A pipe loader's arm swings on a 40 mm pin between two of these ears, which stand on top of a hollow steel post. The post is 140 mm wide with 15 mm corner radii. Taking the middle of its top face as datum, the pin lies 80 mm up and 10 mm forward. The arm is 260 mm wide over its sides and needs 2 mm of free space at each. An ear takes 41 kN in any direction across the pin, and 7 kN along it when the post is raised. The loader works uncovered in a wet mine; the yearly need is 24.

The ear is a short bracket, and its foot is the place to check. It is 110 mm wide, which is the flat of the post between the corner radii, so the weld has a square joint along its whole length. At 30 mm thick, 41 kN at 80 mm bends it to 54 MPa. The 7 kN along the pin adds 34 MPa across the plate.

It is profile-cut from S355 and welded on. The hole is drilled and reamed in line with the opposite ear after welding, because a 40 mm pin through two separately finished holes would bind.

Around the pin the plate is 122 mm wide and reaches 60 mm above the centre, with 55 mm corner radii. That leaves at least 40 mm of metal round the hole, and the pin presses only 34 MPa on it.

CAD program (OpenSCAD, mm):

```openscad
// Swing ear, drawn in side view: x to the rear, y up, z along the pin. The middle of the post's top face lies at x = -430, y = 540.

$fn = 96;

EAR_T = 30;
POST_Y = -430;
POST_Z = 485;
POST_H = 110;
SWING_PIN = [-440, 620];
MID_PIN = 40;
eps = 0.1;

function xy(c) = [c[0], c[1]];
function unit(v) = v / norm(v);

// Points of the arc of radius r that rounds corner p between its neighbours a and b.
function arc(a, p, b, r) =
    let (
        u = unit(a - p),
        v = unit(b - p),
        half = acos(u * v) / 2,
        centre = p + unit(u + v) * r / sin(half),
        start = p + u * r / tan(half) - centre,
        from = atan2(start[1], start[0]),
        sweep = sign(u[1] * v[0] - u[0] * v[1]) * (180 - 2 * half),
        steps = ceil($fn * abs(sweep) / 360)
    )
    [for (i = [0 : steps])
        let (t = from + sweep * i / steps)
        centre + r * [cos(t), sin(t)]];

// A polygon through corners [x, y], or [x, y, radius] where rounded.
module outline(corners) {
    n = len(corners);
    polygon([for (i = [0 : n - 1])
        let (c = corners[i])
        each len(c) > 2
            ? arc(xy(corners[(i + n - 1) % n]), xy(c), xy(corners[(i + 1) % n]), c[2])
            : [c]]);
}

module plate(t, corners) {
    linear_extrude(t) outline(corners);
}

// Holes through a plate of thickness t.
module holes(d, at, t) {
    for (p = at)
        translate([p[0], p[1], -eps]) cylinder(d = d, h = t + 2 * eps);
}

y = SWING_PIN[0];
z = SWING_PIN[1];
foot = POST_Z + POST_H / 2;

difference() {
    plate(EAR_T, [
        [POST_Y - 55, foot],
        [POST_Y + 55, foot],
        [y + 62, z + 60, 55],
        [y - 60, z + 60, 55],
        [y - 60, foot + 30, 20]
    ]);
    holes(MID_PIN, [SWING_PIN], EAR_T);
}
```
